- One pole of a robot's charging connection: the robot parks over a dock, whose sprung contact presses up against this part.
- Current: 3 A at 19 V.
- Heights are from the contact face, upward. The robot's underside is at 2 mm and its floor's inner side at 4.5 mm.
- Opening in the floor: 24.8 × 16.8 mm.
- Two posts inside, 8 mm across, with tops at 10.5 mm, stand 19 mm either side of the opening's middle, along its length. They take 2.9 mm tapping screws.
- One lead is soldered on inside the robot.
- Wet mopped floors, coffee, and a scrape at each docking.
- 30 a year.

The face has to hang 2 mm below the robot while its fixing stays inside. A strip bent to a hat section does that in one piece: face below, two legs up through the opening, two ears on the posts.

It is laser-cut from 0.5 mm C260 brass, which bends at a 0.5 mm inside radius, conducts well and takes solder. At the screw holes the section is (16 − 3.4) × 0.5 = 6.3 mm², so 3 A is about 0.5 A/mm². Nickel plating guards the face against coffee and mopping water.

The hat is 24 mm long and 16 mm wide, which leaves 0.4 mm all round in the opening. The ears lie 10.5 mm up, level with the posts, with 3.4 mm holes 19 mm from the middle. They run on to 27 mm, so there is free metal beyond the screw head for the lead.

CAD program (build123d, mm):

```python
"""Charging contact."""

from build123d import *

CONTACT_T, CONTACT_R, CONTACT_W, CONTACT_H = 0.5, 0.5, 16, 11
CONTACT_PAD, CONTACT_SCREW, CONTACT_EAR = 12, 19, 27  # half lengths
CLEAR_M3 = 3.4
UP = Align.CENTER, Align.CENTER, Align.MIN
CUT = Mode.SUBTRACT


def rods(d, z0, z1, places=((0, 0),), mode=Mode.ADD):
    with Locations(*[(x, y, min(z0, z1)) for x, y in places]):
        Cylinder(d / 2, abs(z1 - z0), align=UP, mode=mode)


def outline(*corners, plane=Plane.XZ):
    """A closed sketch; a third number rounds that corner."""
    with BuildSketch(plane) as sketch:
        Polygon(*[corner[:2] for corner in corners], align=None)
        for x, y, radius in (corner for corner in corners if len(corner) == 3):
            fillet(sketch.vertices().sort_by_distance((x, y, 0))[0], radius)
    return sketch.sketch


t, r, top = CONTACT_T, CONTACT_R, CONTACT_H
half = [(CONTACT_PAD, 0, r + t), (CONTACT_PAD, top - t, r), (CONTACT_EAR, top - t), (CONTACT_EAR, top), (CONTACT_PAD - t, top, r + t), (CONTACT_PAD - t, t, r)]
other = [(-corner[0], *corner[1:]) for corner in half]
with BuildPart() as contact:
    extrude(outline(*half, *other[::-1]), CONTACT_W / 2, both=True)
    rods(CLEAR_M3, 0, top, [(CONTACT_SCREW, 0), (-CONTACT_SCREW, 0)], CUT)

result = contact.part
```
